Inside a tape robot a flat cable, 21 mm wide and 0.3 thick, climbs the rear wall, turns over at mid-height and hangs down to a moving tray. We need something at the turn that holds the cable to the wall and carries the fold without creasing it.

Datum is the wall's inner face. The wall is 1 mm steel with two 2.4 mm holes, 28 mm apart on a level line, centred on the cable. Screws 2.2 x 6.5 come through from behind. The tray passes 11.6 mm from the wall, and the hanging cable needs the outer 4 mm of that.

The load is a few grams of cable and its gentle tug at each lift, indoors. 2,000 a year.

The cable needs a bar to fold over and something to keep it from wandering sideways. Two feet and a bar between them do both.

The bar stands 0.3 off the wall, just the cable's thickness, so the rising run lies flat behind it. It is 2 mm thick, which makes the fold about 3 mm across. Left square, the bar's two upper edges would have no radius at all, and a cable drawn down over them could crease at both. So both edges are rounded to 0.9 mm, which leaves a flat of 0.2 between them. The feet are 4.4 wide and 28 apart, which leaves 23.6 for the 21 mm cable. They stand 6 mm high: the screws reach 5.5 into them, and the clip stays clear of the hanging run.

The screws come from behind, so no head stands out towards the tray.

The load is tiny, so PC-ABS will do. The clip is moulded with its parting at the feet's soles, and the 1.75 mm screw holes run straight through, so the tool needs no slides. Along the bar's rounded top the parting steps up to the middle of the bar's thickness, 1.3 mm above the soles, or the round next to the wall would lock in the mould. The cable lies on that line, so it must be free of flash.

The model, in CadQuery:

```python
"""Ribbon clip. Two feet and a bar: the lift ribbon rises behind the bar and folds over it. z points away from the wall."""

import cadquery as cq

WALL = 2
DRAFT = 0.6
RIBBON_T = 0.3
PILOT_S = 1.75
CLIP_SPAN = 28
CLIP_DEEP = 6
CLIP_FOOT = (4.4, 9)
CLIP_BAR = 5
FOLD_R = 0.9


feet = [(side * CLIP_SPAN / 2, 0) for side in (-1, 1)]

bar = (
    cq.Workplane("XY", origin=(0, 0, RIBBON_T))
    .rect(CLIP_SPAN, CLIP_BAR)
    .extrude(WALL)
    .edges("|X and >Y")
    .fillet(FOLD_R)  # the bar's upper edges, over which the ribbon folds; the mould parts between them
)

pads = cq.Sketch().push(feet).rect(*CLIP_FOOT).reset().vertices().fillet(1)

clip = (
    bar.union(cq.Workplane("XY").placeSketch(pads).extrude(CLIP_DEEP, taper=DRAFT))
    .faces(">Z")
    .workplane(origin=(0, 0, 0))
    .pushPoints(feet)
    .hole(PILOT_S)
)

result = clip
```
